The base ties a floor-standing robot arm to a steel floor plate. Datum: floor level on the swing axis, x to the rear, in mm.
- Floor plate: M24 at (±375, ±290) and (±290, ±375); 20 mm pins at (350, 350) and (-350, -350).
- Swing reducer, on a face at height 170: spigot 150 across, 4 high; twelve M16 on a 250 circle.
- Cable tube, 80 across, pressed in under the spigot.
- Connector panel, upright at x 370, centred at height 82: M6 at 0 and ±138 across, ±54 up. Cables pass inward behind it.
- A loose stop ring, bore 318, turns at height 161, kept by three M8 on a 412 circle. Its two buffers, 50 across at radius 320, reach 60 either side of its nose's centre line. Catch them 19° either way from the front.
- Earth screw: M8 from above in the foot, at (325, -200).
- Harness clip, under the deck at height 125: M8 from below at (63, 109).
- Setting gauge for the swing's zero: reamed hole, 12 across, from above at (262, -65), height 150.
- Loads: 12,600 N m tilting, 7,800 N m swing torque.
- Must be liftable by crane.
- 30 a year.

The shape is a hollow cone between a wide bolt pattern and a 250 mm circle, with cables inside. Sand casting in ductile iron gives that in one piece at 30 a year.

The cone's wall is about 22 mm thick. Its deck is 45 mm, so that the M16 threads can be 32 mm deep, twice their diameter. The foot is 830 mm square and drawn in between the corners, where no anchor stands. The arm swings all round, so tilting pulls hardest when it points at an anchor, 0.474 m from the axis: 12,600 × 0.474 / 0.90 m² = 6.6 kN, little for M24.

A turned step at height 161 guides the stop ring on a 317 mm spigot. Two cast ears stand on the foot, turned 19° either way from the front, and take the buffers.

A box at the rear carries the panel round a 250 × 84 mm window. The foot's rim, the ears and the box's sides have 1.5° draft. Foot and top are milled, and four M16 threads in the foot take lifting eyes.

CAD program (CadQuery, mm):

```python
"""Base."""

import math
import cadquery as cq

SWING_LIMIT = 185
DRAFT = 1.5
LEAD_IN = 0.5
EDGE_BREAK = 0.5  # round the milled faces that a hand meets
PITCH = {6: 1, 8: 1.25, 16: 2}
TAP_DRILL = {6: 5, 8: 6.8, 16: 14}
CLEARANCE = {24: 26}
LIFT_FACE = (38, 2)  # spot face round an M16 lifting thread, for the collar of a DIN 580 eye or a swivel hoist ring


def ring(circle, count, start=0.5):
    """Places on a bolt circle; start is in pitches from x."""
    turns = [2 * math.pi * (k + start) / count for k in range(count)]
    return [(circle / 2 * math.cos(t), circle / 2 * math.sin(t)) for t in turns]


def grid(xs, ys):
    return [(x, y) for x in xs for y in ys]


SWING_BOSS, SWING_INNER = 150, (250, 12)
FOOT, FOOT_THICK, BASE_HIGH, DECK = 830, 30, 170, 45
ANCHORS = [(sx * a, sy * b) for sx in (1, -1) for sy in (1, -1) for a, b in ((375, 290), (290, 375))]
FOOT_PINS = [(350, 350), (-350, -350)]
BASE_EYES = grid((-220, 220), (-345, 345))
BOX_FACE, BOX_WIDE, BOX_HIGH, WINDOW = 370, 310, 150, (250, 84)
PANEL_Z = 82
PANEL_SCREWS = grid((-138, 0, 138), (-54, 54))
EARTH_AT = (325, -200)
CLIP_SCREW_R, CLIP_SCREW_TURN = 178 - 52, math.radians(60)
STOP_RING, STOP_RING_Z, STOP_NOSE, RING_BUFFER_R = (318, 400, 15), 161, (345, 60), 320
STOP_PIN_R = 262
STOP_PIN_D = 50
RING_TRAVEL = SWING_LIMIT + 2 - 180 + math.degrees(math.asin((STOP_PIN_D + STOP_NOSE[1]) / 2 / STOP_PIN_R))
SWING_SETTING, RING_KEEPERS = (STOP_PIN_R, -65), ring(STOP_RING[1] + 12, 3, 0)
BUFFER_HIGH = 30
ARM_SETTING = 12


def outline(plane, *corners, r=0):
    """A polygon; a corner's third number is its radius, r that of the others."""
    points = [cq.Vector(*c[:2]) for c in corners]
    path = plane
    for k, corner in enumerate(corners):
        point = points[k]
        radius = corner[2] if len(corner) > 2 else r
        start = point
        if radius:
            back = (points[k - 1] - point).normalized()
            ahead = (points[(k + 1) % len(points)] - point).normalized()
            half = back.getAngle(ahead) / 2
            start = point + back * (radius / math.tan(half))
            end = point + ahead * (radius / math.tan(half))
            middle = point + (back + ahead).normalized() * (radius / math.sin(half) - radius)
        path = path.lineTo(start.x, start.y) if k else path.moveTo(start.x, start.y)
        if radius:
            path = path.threePointArc((middle.x, middle.y), (end.x, end.y))
    return path.close()


def turned(*corners, at=(0, 0, 0)):
    """Revolves (diameter, z) corners about z. A third number rounds a corner."""
    profile = [(c[0] / 2, *c[1:]) for c in corners]
    return outline(cq.Workplane("XZ", origin=at), *profile).revolve(360, (0, 0, 0), (0, 1, 0))


def level(z):
    return cq.Workplane("XY", origin=(0, 0, z))


def underside(x, y, z):
    """A workplane that faces down; its y runs against the part's."""
    return cq.Workplane(cq.Plane((x, y, z), (1, 0, 0), (0, 0, -1)))


def tapped(body, plane, points, m, depth):
    return (
        body.copyWorkplane(plane)
        .pushPoints(points)
        .cboreHole(TAP_DRILL[m], m, depth, depth + 3 * PITCH[m])
    )


def pads(body, points, r):
    """Raised faces on the foot, 4 high."""
    pad = cq.Solid.makeCone(r, r - 4 * math.tan(math.radians(10)), 4)
    for x, y in points:
        body = body.union(cq.Workplane(obj=pad.translate(cq.Vector(x, y, FOOT_THICK))))
    return body


# the foot
half = FOOT / 2
side = [(half, -half, 70), (half, -240, 40), (345, -170, 60), (345, 170, 60), (half, 240, 40)]
corners = (
    side
    + [(-y, x, r) for x, y, r in side]
    + [(-x, -y, r) for x, y, r in side]
    + [(y, -x, r) for x, y, r in side]
)
base = (
    outline(cq.Workplane("XY"), *corners)
    .extrude(FOOT_THICK, taper=DRAFT)
    .faces(">Z").edges().fillet(5)
    .faces("<Z").edges().chamfer(EDGE_BREAK)
)

# the pedestal
base = base.union(
    turned(
        (0, 0), (640, 0), (640, FOOT_THICK), (590, FOOT_THICK, 20), (460, STOP_RING_Z + 3, 25),
        (330, STOP_RING_Z + 3), (320, BASE_HIGH), (0, BASE_HIGH),
    )
)

# the connector box; it narrows upward for draft
lean = BOX_HIGH * math.tan(math.radians(DRAFT))
box = (
    outline(
        cq.Workplane("YZ", origin=(150, 0, 0)),
        (-BOX_WIDE / 2, 0), (BOX_WIDE / 2, 0),
        (BOX_WIDE / 2 - lean, BOX_HIGH, 15), (lean - BOX_WIDE / 2, BOX_HIGH, 15),
    )
    .extrude(BOX_FACE - 150)
    .faces("<Z").edges().chamfer(EDGE_BREAK)
)
base = base.union(box)

# the stops for the ring's buffers
face = STOP_NOSE[1] / 2 + BUFFER_HIGH - (STOP_RING_Z - FOOT_THICK - 11) * math.tan(math.radians(DRAFT))
x0, x1 = -RING_BUFFER_R - 28, -RING_BUFFER_R + 30
stop = (
    outline(level(FOOT_THICK), (x0, face), (x1, face), (x1, face + 75), (x0, face + 75), r=10)
    .extrude(STOP_RING_Z + 35 - FOOT_THICK, taper=DRAFT)
    .faces(">Z").edges().fillet(4)
    .rotate((0, 0, 0), (0, 0, 1), -RING_TRAVEL)
)
base = base.union(stop).union(stop.mirror("XZ"))

# the cavity and the connector window
base = base.cut(turned((0, 0), (570, 0), (450, BASE_HIGH - DECK, 20), (0, BASE_HIGH - DECK)))
window = (
    cq.Workplane("XY", origin=(BOX_FACE - 110, 0, PANEL_Z))
    .box(220, *WINDOW)
    .edges("|X").fillet(6)
)
base = base.cut(window)

base = pads(base, ANCHORS, 28)
base = pads(base, BASE_EYES, 24)

# bores that fit, with a lead-in
base = base.cut(
    turned(
        (0, BASE_HIGH),
        (SWING_BOSS + 2 * LEAD_IN, BASE_HIGH),
        (SWING_BOSS, BASE_HIGH - LEAD_IN),
        (SWING_BOSS, BASE_HIGH - 8),
        (80 + 2 * LEAD_IN, BASE_HIGH - 8),
        (80, BASE_HIGH - 8 - LEAD_IN),
        (80, BASE_HIGH - 8 - DECK),
        (0, BASE_HIGH - 8 - DECK),
    )
)
base = tapped(base, level(BASE_HIGH), ring(*SWING_INNER), 16, 32)
base = base.copyWorkplane(level(FOOT_THICK + 4)).pushPoints(ANCHORS).hole(CLEARANCE[24])
base = (
    base.copyWorkplane(underside(0, 0, 0))
    .pushPoints([(x, -y) for x, y in FOOT_PINS])
    .cskHole(20, 20 + 2 * LEAD_IN, 90, FOOT_THICK)
)
base = tapped(base, cq.Workplane("YZ", origin=(BOX_FACE, 0, PANEL_Z)), PANEL_SCREWS, 6, 14)
base = tapped(base, level(FOOT_THICK), [EARTH_AT], 8, 15)
clip_screw = underside(
    CLIP_SCREW_R * math.cos(CLIP_SCREW_TURN), CLIP_SCREW_R * math.sin(CLIP_SCREW_TURN), BASE_HIGH - DECK
)
base = tapped(base, clip_screw, [(0, 0)], 8, 15)

# the stop ring's seat, with the edge of the top face broken
spigot = STOP_RING[0] - 1
base = base.cut(
    turned(
        (480, STOP_RING_Z), (480, BASE_HIGH), (spigot - 2 * EDGE_BREAK, BASE_HIGH),
        (spigot, BASE_HIGH - EDGE_BREAK), (spigot, STOP_RING_Z),
    )
)

# the setting pin's hole, which ends in the drill's point
point = -15 - 0.3 * (ARM_SETTING - 0.2)
base = base.cut(
    turned(
        (0, 0), (ARM_SETTING, 0), (ARM_SETTING, -15), (0.2, point), (0, point),
        at=(*SWING_SETTING, BOX_HIGH),
    )
)
base = tapped(base, level(STOP_RING_Z), RING_KEEPERS, 8, 16)
base = base.copyWorkplane(level(FOOT_THICK + 4)).pushPoints(BASE_EYES).cboreHole(16, *LIFT_FACE)

result = base
```
